Design the link between shoulder and upper-arm roll of a small arm that an operator moves by hand. Datum: the shoulder axis, level, with the link standing up from it.
- It turns ±105° round a standing servo 20 mm wide and 23 mm thick, whose top is 9.5 mm above the axis. The horn's face is 14.5 mm in front and an idler's face 14.5 mm behind, or 14.8 mm once its screws draw it out; each is 16 mm across with four M2 screws on a 12 mm circle. Leads on the servo's back reach 15.5 mm behind. The servo stands in a column 25 mm wide and 28 mm deep, whose top is 14.5 mm below the axis and has its outer edges bevelled by 0.8 mm.
- The next servo, 20 × 34 mm, lies with its back at 72.5 mm and its output on the link's line, long end to the rear. Its M2 screws come from below, 8 mm to each side, 7.5 mm in front and 22.5 mm behind. Two plugs, each 9.5 mm long, enter its back 8 mm behind the output and 7.7 mm to each side.
- A torsion spring, bore 9.4 mm when slack, sits 20 to 29 mm in front; its 1.2 mm leg runs 10 mm to the right at the front end, 5 mm above the axis, and drives the link. Its fixed leg hangs straight down from the rear end, 5.2 mm to the left of the axis.
- Torque 1.7 N·m. Straight drivers only. 100 a year.

A fork takes the shoulder servo between horn and idler, so side loads don't hang on one small bearing. Its rear cheek stands off on a hub, with its inner face at 16.3 mm, and so passes 0.8 mm over the leads.

I print it in PLA on its side, so that layers run along beam and cheeks. If the 3.6 mm front cheek takes all the torque over its 24 mm width, the stress is 1700/(3.6 × 24²/6), about 5 MPa.

The bridge starts 15.5 mm above the axis, clear of the servo's corner, which swings at under 14 mm. Its lower edges are bevelled by 1.5 mm, and so pass the column's top by about 0.35 mm at 105°. Above it the beam is hollowed from both sides to a 10 mm web with 4 mm walls, which leaves channels for plugs and leads. Two of the upper servo's screws lie over the fork, so 4.2 mm holes through the bridge let a driver reach them before the shoulder servo goes in.

An 8 mm boss carries the spring. Its 9.6 mm head lets the slack coil snap over, and a slotted lug takes the leg.

The model, in FreeCAD:

```python
"""Upper arm. J1 to J7 are the arm's joints from the table to the hand: J2 is the shoulder axis, J3 the upper-arm roll."""

import math
import FreeCAD as App
import Part
from FreeCAD import Vector

POSE = {"J1": 0, "J2": 12, "J3": 3, "J4": -164, "J5": 2, "J6": 176, "J7": 1, "trigger": 0}
SERVO_W = 20
SERVO_L = 34
SERVO_D = 23
SERVO_NOSE = 9.5  # output axis to the near end
SERVO_MID = SERVO_L / 2 - SERVO_NOSE  # output axis to the middle of the case
CASE_PITCH = (16, 30)
CASE_HOLES = [(i * CASE_PITCH[0] / 2, j * CASE_PITCH[1] / 2 - SERVO_MID) for j in (-1, 1) for i in (-1, 1)]
HORN_D = 16
HORN_T = 3
HORN_PCD = 12
HORN_FACE = SERVO_D / 2 + HORN_T
EH_PITCH = 2.5
EH_L = 4 * EH_PITCH
SOCKET_Y = 8
PLUG_ROOM = EH_L + 1
CLOSE_D = 2.1  # drilled, where the screws clock a link on its horn or a servo on its flange
PILOT_GAP, RIM_H, RIM_T = 0.1, 1.2, 1.3  # a side, at every pilot; rim round a horn
FENCE_T, FENCE_H, FENCE_L = 2, 1.6, 7  # stops that locate a servo on a flange
HORN_PLATE = 3.6  # under the heads of the horn screws, whose ends then stay 0.6 off the case behind the 3 mm horn
FLANGE_T, FLANGE_R = 3, 2  # under the heads of the case screws
LEAD_IN, EDGE_R = 0.5, 1
CHEEK = HORN_FACE + HORN_PLATE  # outer face of a fork's front cheek
FORK_GAP = 0.3  # a fork is that much wider than horn, servo and idler; the idler floats on its stub, and its screws draw it out
IDLER_FACE = HORN_FACE + FORK_GAP
REAR_IN, REAR = 16.3, 19.3  # faces of the rear cheek, which stands off on a hub and passes 0.85 over the leads
HEAD_BORE = 4.2  # for the head of an M2 screw
WEB_T = 10
MARK_D, MARK_DEPTH = 1.5, 2  # small blind holes
ARM_W, ARM_FRONT, ARM_WALL = 24, -5, 4
BRIDGE_Z = (15.5, 20, 22)  # underside, top at the cheek, top at the beam
ARM_TOP = 72.5  # back of the J3 servo
CHEEK_TIP = (4.5, 11, 3)  # half width and length of the cheek's tip; where the taper starts
CHANNEL_Z, WINDOW_AT, WINDOW_SIZE = 25, (6.5, 38), (13, 22)
ARM_LUG, ARM_LUG_END = [(4.5, 9), (11, 9), (11, 0), (8.3, 0), (8.3, 2.6), (4.5, 5)], 31
ARM_MARK = (9.5, -15.5)
BOSS_D, BOSS_END, BOSS_HEAD_D, BOSS_HEAD_T = 8, 30.2, 9.6, 1
COIL_START, LEG_PLAY = 20.5, 0.4
SHOULDER_SPRING = dict(d=1.2, r=5.2, fixed=33, start=180, wind=6 * 360 + 110, moving=10, pitch=1.25, free=50)
SHOULDER_LEG_Y = COIL_START + SHOULDER_SPRING["wind"] / 360 * abs(SHOULDER_SPRING["pitch"])  # outer leg
LOOP_TIE_D = 6
TIE_WAY, TIE_SUNK = (3.2, 1.6), 1  # ring channel of an anchor: wide, high; its centre under the face

UP, DOWN, FRONT, BACK, IN = Vector(0, 0, 1), Vector(0, 0, -1), Vector(0, -1, 0), Vector(0, 1, 0), Vector(-1, 0, 0)
# The J3 servo: its middle on the output axis, its horn up, its long end to the back
J3_SERVO = App.Placement(Vector(0, 0, ARM_TOP + SERVO_D / 2), App.Rotation(UP, 180))
ANCHOR = (Vector(-WEB_T / 2, SOCKET_Y, 63.5), IN, DOWN)  # spot, face, way of the tie


def block(x, y, z):
    """A box between two values on each axis."""
    return Part.makeBox(abs(x[1] - x[0]), abs(y[1] - y[0]), abs(z[1] - z[0]), Vector(min(x), min(y), min(z)))


def side(points, y):
    """A face across a link at y, from points in x and z."""
    corners = [Vector(x, y, z) for x, z in points]
    return Part.Face(Part.makePolygon(corners + corners[:1]))


def full_width(points):
    """A prism as wide as the arm, from points in y and z."""
    corners = [Vector(-ARM_W / 2, y, z) for y, z in points]
    return Part.Face(Part.makePolygon(corners + corners[:1])).extrude(Vector(ARM_W, 0, 0))


def at_y(edges, y):
    return [e for e in edges if abs(e.CenterOfMass.y - y) < 1e-3]


def horn_holes(diameter, y, depth):
    """Holes from y to the front, for the four screws of an XL330 horn."""
    r = HORN_PCD / 2
    return [Part.makeCylinder(diameter / 2, depth, Vector(x, y, z), FRONT) for x, z in ((r, 0), (0, r), (-r, 0), (0, -r))]


def fork_seats():
    """Inside a fork: a half rim that the XL330 horn slides home in, and a hub for the idler."""
    bore = HORN_D / 2 + PILOT_GAP
    outer = bore + RIM_T
    bevel = 0.4
    x, z = bore * math.cos(bevel / bore), bore * math.sin(bevel / bore)

    def at(x, z):
        return Vector(x, -HORN_FACE, z)

    rim = Part.Wire([
        Part.Arc(at(outer, 0), at(0, outer), at(-outer, 0)).toShape(),
        Part.LineSegment(at(-outer, 0), at(-bore - bevel, 0)).toShape(),
        Part.LineSegment(at(-bore - bevel, 0), at(-x, z)).toShape(),
        Part.Arc(at(-x, z), at(0, bore), at(x, z)).toShape(),
        Part.LineSegment(at(x, z), at(bore + bevel, 0)).toShape(),
        Part.LineSegment(at(bore + bevel, 0), at(outer, 0)).toShape(),
    ])
    rim = Part.Face(rim).extrude(BACK * RIM_H)
    hub = Part.makeCylinder(HORN_D / 2, REAR_IN - IDLER_FACE, Vector(0, REAR_IN, 0), FRONT)
    hub = hub.makeChamfer(LEAD_IN, at_y(hub.Edges, IDLER_FACE))
    return [rim, hub]


def fork_holes():
    """For the screws of horn and idler; the idler's heads are sunk."""
    return horn_holes(CLOSE_D, REAR, REAR + CHEEK) + horn_holes(HEAD_BORE, REAR, REAR - IDLER_FACE - HORN_PLATE)


def servo_flange(servo, corner, width=SERVO_W + 1):
    """The plate on the back of an XL330 case, with four screw holes, a notch for each plug, and three stops round the corner that the case is set in."""
    (i, j), back = corner, -SERVO_D / 2
    top = back + FENCE_H
    stop = side([(-1, back), (PILOT_GAP, back), (PILOT_GAP, top - LEAD_IN), (PILOT_GAP + LEAD_IN, top), (FENCE_T, top),
                 (FENCE_T, back - FLANGE_T), (-1, back - FLANGE_T)], FENCE_L / 2).extrude(FRONT * FENCE_L)
    z = (back - FLANGE_T, back)
    flange = block((-width / 2, width / 2), (-SERVO_MID - (SERVO_L + 1) / 2, -SERVO_MID + (SERVO_L + 1) / 2), z)
    flange = flange.makeFillet(FLANGE_R, [e for e in flange.Edges if abs(e.CenterOfMass.z - sum(z) / 2) < 0.01])
    for s in (-1, 1):
        flange = flange.cut(block((s * WEB_T / 2, s * (WEB_T / 2 + 10)), (-SOCKET_Y - PLUG_ROOM / 2, -SOCKET_Y + PLUG_ROOM / 2), z))
    for x, y in CASE_HOLES:
        flange = flange.cut(Part.makeCylinder(CLOSE_D / 2, FLANGE_T, Vector(x, y, z[0])))
    places = [App.Placement(Vector(i * SERVO_W / 2, s * (PLUG_ROOM + FENCE_L) / 2 - SOCKET_Y, 0), App.Rotation(UP, 90 - 90 * i)) for s in (-1, 1)]
    places.append(App.Placement(Vector(0, j * SERVO_L / 2 - SERVO_MID, 0), App.Rotation(UP, 90 * j)))
    flange = flange.multiFuse([stop.transformed(place.toMatrix()) for place in places]).removeSplitter()
    return flange.transformed(servo.toMatrix())


def tie_channel(anchor):
    """The ring that leads a cable tie under the face of that anchor."""
    spot, face, way = anchor
    start = spot - face * TIE_SUNK - way * (TIE_WAY[0] / 2)
    ring = Part.makeCylinder(LOOP_TIE_D / 2 + TIE_WAY[1], TIE_WAY[0], start, way)
    return ring.cut(Part.makeCylinder(LOOP_TIE_D / 2, TIE_WAY[0], start, way))


def spring_boss():
    """The arbor of a torsion spring, on the front cheek. The slack coil snaps over its head, whose four flats let the horn screws by."""
    neck = BOSS_END - BOSS_HEAD_T
    head = Part.makeCylinder(BOSS_HEAD_D / 2, BOSS_HEAD_T, Vector(0, -neck, 0), FRONT)
    head = head.makeChamfer(0.4, at_y(head.Edges, -BOSS_END))
    flat = BOSS_D / 2 + 0.1
    head = head.common(block((-flat, flat), (-BOSS_END - 1, -CHEEK), (-flat, flat)))
    return head.fuse(Part.makeCylinder(BOSS_D / 2, neck - CHEEK, Vector(0, -CHEEK, 0), FRONT)).removeSplitter()


def spring_lug(points, end, spring, turned, leg_y):
    """A lug on the front cheek of a link that stands turned so far, slotted from its end, with a lead-in, for the spring's moving leg at leg_y."""
    wide = spring["d"] + LEG_PLAY
    lug = side(points, 1 - CHEEK).extrude(FRONT * (end - CHEEK + 1))
    lug = lug.makeFillet(0.7, [e for e in lug.Edges if e.BoundBox.YLength > 1])
    lug = lug.makeChamfer(0.4, at_y(lug.Edges, -end))
    half = [(wide / 2, leg_y - wide / 2), (wide / 2, end - LEAD_IN), (wide / 2 + LEAD_IN, end)]
    leg = [Vector(spring["r"] - LEG_PLAY / 2 + x, -y, 0) for x, y in half + [(-x, y) for x, y in reversed(half)]]
    slot = Part.Face(Part.makePolygon(leg + leg[:1])).extrude(DOWN * (spring["moving"] + 1.5))
    slot.rotate(Vector(0, 0, 0), FRONT, spring["start"] - spring["wind"] + turned)
    return lug.cut(slot)


half, (under, low, high), (tip, long, knee) = ARM_W / 2, BRIDGE_Z, CHEEK_TIP
top = ARM_TOP - FLANGE_T

# A beam that cranks forward to the horn's cheek
crank = full_width([(-CHEEK, -long), (REAR, -long), (REAR, top), (ARM_FRONT, top), (ARM_FRONT, high), (-CHEEK, low)])
crank = crank.makeFillet(3, [e for e in crank.Edges if abs(e.CenterOfMass.x) < 0.01 and abs(e.CenterOfMass.z - high) < 0.01])
crank = crank.makeFillet(1.5, [e for e in crank.Edges if abs(e.CenterOfMass.x) < 0.01 and abs(e.CenterOfMass.z - low) < 0.01])
front = side([(-tip, -long), (tip, -long), (half, -knee), (half, top), (-half, top), (-half, -knee)], REAR).extrude(FRONT * (2 * REAR))
front = front.makeFillet(5, [e for e in at_y(front.Edges, 0) if e.CenterOfMass.z < 0])
arm = crank.common(front).removeSplitter()
rounded = []
for e in arm.Edges:
    c = e.CenterOfMass
    if c.z < top - 0.01 and (abs(c.x) > half - 0.01 or c.z < 0) and not (c.z < 0 and abs(c.y) < 1):
        rounded.append(e)
arm = arm.makeFillet(EDGE_R, rounded)

# Fork round horn and idler, with a lead-in; the bridge is bevelled where it swings down to the column
arm = arm.cut(block((-half, half), (-HORN_FACE, REAR_IN), (-long, under)))
arm = arm.makeChamfer(1.5, [e for e in arm.Edges if abs(e.CenterOfMass.z - under) < 0.01
                            and abs(abs(e.CenterOfMass.x) - half) < 0.01 and e.BoundBox.YLength > 1 and e.BoundBox.ZLength < 0.01])
arm = arm.cut(full_width([(-HORN_FACE - 0.8, -long), (REAR_IN + 0.8, -long), (REAR_IN, 1.6 - long), (-HORN_FACE, 1.6 - long)]))
arm = arm.multiFuse(fork_seats()).removeSplitter()

# A channel in each side for plug and lead, and a window through the web
for s in (-1, 1):
    channel = side([(s * WEB_T / 2, CHANNEL_Z + 1), (s * half, CHANNEL_Z - 1), (s * half, top), (s * WEB_T / 2, top)], ARM_FRONT + ARM_WALL)
    arm = arm.cut(channel.extrude(BACK * (REAR - ARM_FRONT - 2 * ARM_WALL)))
(y, z), (w, h) = WINDOW_AT, WINDOW_SIZE
window = block((-half, half), (y - w / 2, y + w / 2), (z - h / 2, z + h / 2))
window = window.makeFillet(3, [e for e in window.Edges if abs(e.CenterOfMass.x) < 0.01])
arm = arm.cut(window)
arm = arm.cut(tie_channel(ANCHOR))
arm = arm.fuse(servo_flange(J3_SERVO, (1, -1), ARM_W)).removeSplitter()

# Ways through the bridge for a straight driver to the flange's two front screws
for x, y in CASE_HOLES[2:]:
    arm = arm.cut(Part.makeCylinder(HEAD_BORE / 2, top - under, Vector(x, -y, under)))
arm = arm.cut(Part.makeCylinder(MARK_D / 2, high - low + MARK_DEPTH / 2, Vector(*ARM_MARK, high), DOWN))

# Boss of the shoulder spring, and the slotted lug that holds its moving leg
arm = arm.fuse(spring_boss()).removeSplitter()
arm = arm.fuse(spring_lug(ARM_LUG, ARM_LUG_END, SHOULDER_SPRING, POSE["J2"], SHOULDER_LEG_Y)).removeSplitter()
for hole in fork_holes():
    arm = arm.cut(hole)

result = arm.removeSplitter()
Part.show(result)
```
